Four of the eight contacts in an RJ45 jack are this part, so we need 4,000,000 a year. It joins a plug's blade to the circuit board overhead. With y measured back from the jack's face and z up from its lower edge, the tail is wave-soldered in a 0.8 hole at y 6.2. The board lies from z 13.6 to 14.6 and begins at y 4.0. A holder under it grips the tail in a groove 0.4 wide. Ahead of both, a wall stands at y 1.2 and a roof at z 14.6. The tip rests at y 10.7 on the floor of a slot 0.6 wide, at z 8.1, and the next contact is 1.02 away. A plug comes in from the front, below the contact, and lifts the tip by up to 1.2, 750 times. Aim for 1 N on the blade, at 0.5 A, indoors.

To bend 1.2 at the tip again and again, the contact needs length, and there is little between wall and slot. So I fold it. From the tail the wire runs forward under the board, turns through a bow in front of the board's edge, and leans down and back to the tip, at 22 degrees once seated. The straight contact leg is about 9 long, and the bow flexes with it.

I bend it from 0.45 square phosphor bronze wire, which presses into the 0.4 groove and leaves 0.57 to its neighbour. Gold plating is for the 750 matings. Bends have a radius of 1.0, and the bow clears the front wall by nearly 0.3. The tail ends 0.45 above the board for the solder.

At 0.5 A the 0.2 mm² section carries 2.5 A/mm², so force sizes the wire, not current. The model shows the spring free, before the slot's floor lifts its tip. Bent to its seated shape, it would press with only about 1 N at the full lift of 1.2, and with less on a lower plug. So the free contact leg opens 4 degrees further, to 26 degrees, which puts the free tip about 0.55 below its seat and adds about 0.5 N. With that I estimate 0.9 to 1.9 N over all tolerances; the low end must be tested.

The model, in FreeCAD:

```python
"""Short spring, as bent and free; its slot's floor lifts the tip to its seat."""

import FreeCAD as App
import Part
from FreeCAD import Vector
from math import cos, radians, sin, tan

LEAD_Z = 15.05
WIRE, WIRE_R, BEND_R, LEAN, BOW, TIP_Y, TAILS_Y = 0.45, 0.05, 1.0, 22, (2.7, 12.65), 10.7, (6.2, 9.7)  # square wire
PRELOAD = 4  # degrees by which the free contact leg opens beyond its seat
S = sin(radians(LEAN))
C = cos(radians(LEAN))
TIP_Z = BOW[1] - BEND_R / C - (TIP_Y - BOW[0]) * S / C


def back_leg(y, lift=0.0):
    """Height at y of a spring's back leg, or of a line that far over it."""
    return BOW[1] + (BEND_R + lift) / C - (y - BOW[0]) * S / C


def opened(y, z):
    """Where a point of the seated contact leg lies on the free one, turned about the bow's centre."""
    turn, dy, dz = radians(PRELOAD), y - BOW[0], z - BOW[1]
    return BOW[0] + dy * cos(turn) + dz * sin(turn), BOW[1] + dz * cos(turn) - dy * sin(turn)


tail_y = TAILS_Y[0]

y, z = BOW
upper = Vector(0, y + BEND_R * S, z + BEND_R * C)
lower = Vector(0, *opened(y - BEND_R * S, z - BEND_R * C))

# centre of the bend between the tail and the back leg
bend_y = tail_y - BEND_R
bend_z = back_leg(tail_y) + BEND_R * tan(radians(45 + LEAN / 2))
bend_mid = radians(45 + LEAN / 2)

bend_start = Vector(0, tail_y, bend_z)
bend_end = Vector(0, bend_y - BEND_R * S, bend_z - BEND_R * C)

path = Part.Wire([
    Part.makeLine(Vector(0, tail_y, LEAD_Z), bend_start),
    Part.Arc(
        bend_start,
        Vector(0, bend_y + BEND_R * cos(bend_mid), bend_z - BEND_R * sin(bend_mid)),
        bend_end,
    ).toShape(),
    Part.makeLine(bend_end, upper),
    Part.Arc(upper, Vector(0, y - BEND_R, z), lower).toShape(),
    Part.makeLine(lower, Vector(0, *opened(TIP_Y, TIP_Z))),
])

# rounded square at the top of the tail
inset = WIRE / 2 - WIRE_R
corners = [
    Part.makeCircle(WIRE_R, Vector(i * inset, tail_y + j * inset, LEAD_Z), Vector(0, 0, 1), start, start + 90)
    for i, j, start in ((1, 1, 0), (-1, 1, 90), (-1, -1, 180), (1, -1, 270))
]
sides = [
    Part.makeLine(a.lastVertex().Point, b.firstVertex().Point)
    for a, b in zip(corners, corners[1:] + corners[:1])
]
section = Part.Wire([edge for pair in zip(corners, sides) for edge in pair])

result = path.makePipeShell([section], True, False).removeSplitter()
Part.show(result)
```
